A 40 x 40 mm slotted mast rises through the deck of a robot and carries its head and screen; on its left and right faces it must be braced to the deck. Taking the deck's top and the mast's face as datums, the deck offers two M5 nuts 36 mm out from the face and 22 mm apart, centred on the mast. The face has an 8 mm slot down its middle that takes M5 sliding nuts at any height. When a visitor pushes the head, each brace must hold 180 N toward or away from the mast, acting about 30 mm above the deck. A circuit board begins 29 mm in front of the mast's axis. Indoor air; 40 pieces a year.

Two faces at right angles, each with two screws: a bent angle does it with one fold. It is laser-cut from S235, bent and zinc-plated.

It is 40 mm wide, like the mast, which keeps it 9 mm clear of the board. The foot is 48 mm long, 12 mm past the deck's nuts. The upright is 84 mm tall with holes at 30 and 68 mm, so two screws in the slot resist rotation as well as sliding.

Thickness follows from bending at the fold: 180 N x 30 mm = 5,400 N mm. A section of 40 x 3 mm has a modulus of 60 mm³, so the stress is 90 MPa there, and at most 125 across the foot's two holes, against a yield of 235. At 2 mm the fold would see about 200 MPa, and the mast would sway more. Steel also bends a third as far as aluminium of the same size.

The part in FreeCAD (millimetres):

```python
"""Mast gusset."""

import math
import FreeCAD as App
import Part
from FreeCAD import Vector


def cos(degrees):
    return math.cos(math.radians(degrees))


CLEAR = {3: 3.4, 4: 4.5, 5: 5.5, 6: 6.6, 8: 9}
MAST_W = 40
GUSSET_T, GUSSET_H, GUSSET_FOOT, GUSSET_SCREW_Z, GUSSET_NUTS = 3, 84, 48, (30, 68), ((-11, 36), (11, 36))


def bent(foot, height, t, x):
    """The section of a bent sheet, an L in the plane at x; the inside radius is one thickness."""
    r = 2 * t
    outer, inner = r - r * cos(45), r - t * cos(45)
    edges = [
        Part.LineSegment(Vector(x, foot, 0), Vector(x, r, 0)),
        Part.Arc(Vector(x, r, 0), Vector(x, outer, outer), Vector(x, 0, r)),
        Part.LineSegment(Vector(x, 0, r), Vector(x, 0, height)),
        Part.LineSegment(Vector(x, 0, height), Vector(x, t, height)),
        Part.LineSegment(Vector(x, t, height), Vector(x, t, r)),
        Part.Arc(Vector(x, t, r), Vector(x, inner, inner), Vector(x, r, t)),
        Part.LineSegment(Vector(x, r, t), Vector(x, foot, t)),
        Part.LineSegment(Vector(x, foot, t), Vector(x, foot, 0)),
    ]
    return Part.Face(Part.Wire([e.toShape() for e in edges]))


gusset = bent(GUSSET_FOOT, GUSSET_H, GUSSET_T, -MAST_W / 2).extrude(Vector(MAST_W, 0, 0))
for x, y in GUSSET_NUTS:
    gusset = gusset.cut(Part.makeCylinder(CLEAR[5] / 2, GUSSET_T + 2, Vector(x, y, -1)))
for z in GUSSET_SCREW_Z:
    gusset = gusset.cut(Part.makeCylinder(CLEAR[5] / 2, GUSSET_T + 2, Vector(0, -1, z), Vector(0, 1, 0)))

result = gusset
Part.show(result)
```
